A cabinet's white skin must show no screws outside. Small blocks behind it connect it to the steel frame.

- The walls are 10 mm flame-retardant polypropylene. Grooves up to 4 mm deep may be cut in their inner faces, which touch the frame's rails.
- The rails are 50 mm wide, with an M6 thread in the middle, 25 mm from the wall.
- Ten blocks sit on the lowest rails and carry the walls, with up to 180 N each. Their M6 screws have washers 25 mm across.
- Twenty sit higher, 8 mm clear of their rails, on pins 8 mm thick and 30 mm long. They only keep the wall in place.
- In 20 K a wall outgrows the frame by about 5.4 mm in height, and its blocks shift sideways by up to 3.2 mm.
- 900 a year.

One block serves all thirty places. It is flame-retardant polypropylene, like the wall, so the two can be welded with hot gas and grow together. I rout it from 15 mm sheet, 60 × 44 mm. Of the 44 mm, 4 stand in the wall's groove, which sets the block's place before welding.

The hole is 15 mm, much larger than its screw. An M6 screw leaves 4.5 mm of play each way and an 8 mm pin 3.5, both more than the 3.2 mm of sideways shift. In height the upper blocks slide along their pins. The 25 mm washer still covers the hole when the screw stands at its edge.

If the load acts over the middle of the rail, 25 mm from the wall, the root sees 180 × 25/(60 × 15²/6) = 2 MPa, which is little for polypropylene. Behind the hole's centre the block runs on for 15 mm, so a centred washer lies fully on it.

CAD program (FreeCAD, mm):

```python
"""Cleat."""

import FreeCAD as App
import Part
from FreeCAD import Vector

TUBE = (50, 50, 4)
BAR = TUBE[0]
CLEAT = (60, 40, 15)
CLEAT_HOLE = 15
LET_IN = 4


def cleat_block(reach):
    block = Part.makeBox(CLEAT[0], CLEAT[1] + LET_IN, CLEAT[2], Vector(-CLEAT[0] / 2, reach - CLEAT[1], 0))
    bore = Part.makeCylinder(CLEAT_HOLE / 2, CLEAT[2])
    return block.cut(bore)


def make_cleat():
    # let into a wall and welded, screwed to a rail
    return cleat_block(BAR / 2)


result = make_cleat()
Part.show(result)
```
